A servo reads its output angle from a rotary sensor below the output wheel. This small part links the two, and any slack in it becomes steering error.

Heights are from the sensor's fixed boss, in mm.

- Wheel: steel, hexagonal hole, 4.31 across flats, open downward, lower end at 0.4. Another shaft closes the hole at 4.4.
- Sensor shaft: Ø3 with two flats 2.4 apart, end at 3.9. It is pushed in from below at assembly, after this part is in the wheel.
- Nothing may rub on the sensor's boss.
- Travel 270°, with frequent reversals; the only torque is the sensor's own friction.
- Small errors in line between wheel and sensor must not load the sensor.
- 100,000 pieces a year.

Freedom from play matters more than strength here, so the part is slightly tight on both sides and made of acetal, which gives a little and springs back. It is injection moulded.

The outside is a hexagon. On its top 0.8 mm it is 4.35 across flats, 0.04 over the hole; below, it is 4.11 and clear of the wheel. On the lowest 0.8 mm the inner flats are 2.36 apart, 0.04 under the shaft's; above, they are 2.6 apart and clear of it. The round sides are 0.2 clear on the diameter, so only the flats grip.

The grips are short and set apart for a reason. With both over the full length, the shaft does not go in by hand, and small errors in line load the sensor. The steel wheel backs the 1 mm of acetal behind each flat, and the two grips together squeeze it by 0.04, or 4%. That is about 60 N/mm², near acetal's yield, on 5 mm² of flat: 300 N a side, and at a friction of 0.2 a push of about 120 N.

Set apart, the grips leave the lower walls free to spring outward by 0.02 a side. They then press on the shaft with only about 10 N a side, which brings the push down to a few newtons. The part can also tilt to follow an error in line of 0.05. The grips' middles are 2.6 mm apart, so its lower end then moves by 0.06, and the sprung walls have 0.08 of room. Both steps widen toward the top, so the mould needs no slides.

Its length is 3.6 mm. Pushed up to the end of the hole, it covers 3.1 mm of the sensor's shaft and stays 0.8 above the boss. That gap also makes room for the gate's scar, which is put on the lower face, away from every gripping surface. Chamfers of 0.2 lead the hexagon into the wheel and the shaft into the coupling.

The model, in CadQuery:

```python
"""Coupling. Pushed up into the wheel's hexagon until it meets the shaft that closes the hole. Z = 0 is its lower face, 0.8 above the sensor's boss"""

import math

import cadquery as cq

HEX_AF = 4.3
POT_SHAFT = 3
POT_FLATS = 2.4
COUPLING_L, COUPLING_GRIP, COUPLING_ROOM = 3.6, 0.04, 0.2  # its lower face, which bears the gate's scar, stays 0.8 over the sensor's boss
COUPLING_GRIP_L = 0.8  # it grips the wheel at its top and the sensor's shaft at its foot, and is clear of both elsewhere, so that it can tilt
HEX_PLAY, HUB_MOUTH = 0.01, 0.2


def hexagon(over, z=0):
    return cq.Workplane("XY", origin=(0, 0, z)).polygon(6, (HEX_AF + over) / math.cos(math.pi / 6))


coupling = hexagon(HEX_PLAY - COUPLING_ROOM).extrude(COUPLING_L - COUPLING_GRIP_L)
coupling = coupling.union(
    hexagon(HEX_PLAY + COUPLING_GRIP, COUPLING_L - COUPLING_GRIP_L)
    .extrude(COUPLING_GRIP_L)
    .faces(">Z")
    .edges()
    .chamfer(HUB_MOUTH)
)

r = (POT_SHAFT + COUPLING_ROOM) / 2
for low, high, flats in ((0, COUPLING_GRIP_L, POT_FLATS - COUPLING_GRIP), (COUPLING_GRIP_L, COUPLING_L, POT_FLATS + COUPLING_ROOM)):
    y = flats / 2
    x = math.sqrt(r**2 - y**2)
    coupling = coupling.cut(
        cq.Workplane("XY", origin=(0, 0, low))
        .moveTo(-x, -y)
        .lineTo(x, -y)
        .threePointArc((r, 0), (x, y))
        .lineTo(-x, y)
        .threePointArc((-r, 0), (-x, -y))
        .close()
        .extrude(high - low)
    )

mouth = coupling.faces("<Z").val().innerWires()[0]
coupling = coupling.newObject(mouth.Edges()).chamfer(HUB_MOUTH)

result = coupling
```
